A robot's half shafts have small universal joints, and I need the thicker of the two crossed pins: four a year.

Take the joint's centre as datum. A brass block, 8 mm each way, sits there with a 4.02 mm bore for your pin. The nylon yoke is 15 mm in diameter, with an 8.5 mm slot for the block and 4.1 mm holes in its ears, in line with that bore. At right angles, a 2 mm steel pin is pressed through the block and has to pass through yours at the centre. It carries the other half of the joint.

The joint passes 0.9 N m and bends up to about 21 degrees while it turns. Nothing may stand out beyond the yoke. The thin pin goes in last, when your pin is already hidden in the yoke, so the fitter must be able to line up the two holes.

The torque reaches the pin as a couple between the two ears. Their bearing lengths are about 10.9 mm apart, so each takes 83 N. On a 4 mm pin that presses the nylon with about 9 MPa, and bends the pin at the block with about 25 MPa. Ground C45 is ample.

A pin as long as the yoke is wide, 15 mm, would be flush with the round yoke only in the middle of its flat ends. Their edges, 1.7 mm off the middle, would reach a radius of 7.69 mm and stand 0.19 mm out. The pin can also shift endwise by 0.3 mm, 0.25 mm with the block between the ears and 0.05 mm on the thin pin, and then an edge would stand 0.48 mm out. So the pin is 13.8 mm long; even when shifted, its edges reach only 7.4 mm. This can take 0.6 mm from the 2.65 mm of bearing length in one ear. With the screwdriver slot's gap counted too, the nylon there bears about 11 MPa, which it still stands easily. It needs no clips, because the thin pin through its middle keeps it in place. That cross hole is 2.1 mm, a clearance, so the thin pin grips only the brass.

Once inside, the pin can sit at any angle. A slot in one end, 1.5 mm wide and 0.8 mm deep, runs in line with the cross hole, so a screwdriver turns it and shows its direction. The hole's mouth is countersunk to 3 mm along the pin. Across it, where a wrong angle shows, the round surface falls away and leaves only 2.3 mm, so the mouth catches the thin pin if the slot is set to within about 5 degrees. Only one mouth is countersunk, and the slot looks the same either way round, so push the pin in with that mouth toward the side where the thin pin enters, until its ends lie equally deep in the two ears. Both ends have 0.3 mm chamfers.

The part in OpenSCAD (millimetres):

```openscad
// Trunnion. Pushed into the yoke and turned by its slot, it offers its countersunk hole to the thin pin.

$fn = 96;
eps = 0.01;

DOWEL_D = 2;  // the thin pin, an ISO 2338 dowel
RUN = 0.1;  // play of a pin in a reamed eye
YOKE_D = 15;
TRUNNION_D = 4;
TRUNNION_L = YOKE_D - 1.2;  // keeps the edges of its flat ends inside the round yoke, even when it shifts endwise by 0.3
TRUNNION_SLOT = [1.5, 0.8];  // width and depth of the slot
TRUNNION_MOUTH = 3;  // the countersink that leads the thin pin in
CHAMFER = 0.3;

// A cylinder centred on the origin, with both ends chamfered.
module chamfered_rod(d, l, c) {
    rotate_extrude()
        polygon([
            [0, -l / 2],
            [d / 2 - c, -l / 2],
            [d / 2, -l / 2 + c],
            [d / 2, l / 2 - c],
            [d / 2 - c, l / 2],
            [0, l / 2]
        ]);
}

// A hole with a chamfer or countersink at its mouth, going down from the origin.
module bore(d, depth, lead_in) {
    rotate_extrude()
        polygon([
            [0, -depth],
            [d / 2, -depth],
            [d / 2, -lead_in],
            [d / 2 + lead_in + eps, eps],
            [0, eps]
        ]);
}

width = TRUNNION_SLOT[0];
depth = TRUNNION_SLOT[1];

difference() {
    chamfered_rod(TRUNNION_D, TRUNNION_L, CHAMFER);

    translate([TRUNNION_D / 2, 0, 0])
        rotate([0, 90, 0])
            bore(DOWEL_D + RUN, 1.5 * TRUNNION_D, (TRUNNION_MOUTH - DOWEL_D - RUN) / 2);

    translate([-TRUNNION_D, -width / 2, TRUNNION_L / 2 - depth])
        cube([2 * TRUNNION_D, width, depth + eps]);
}
```
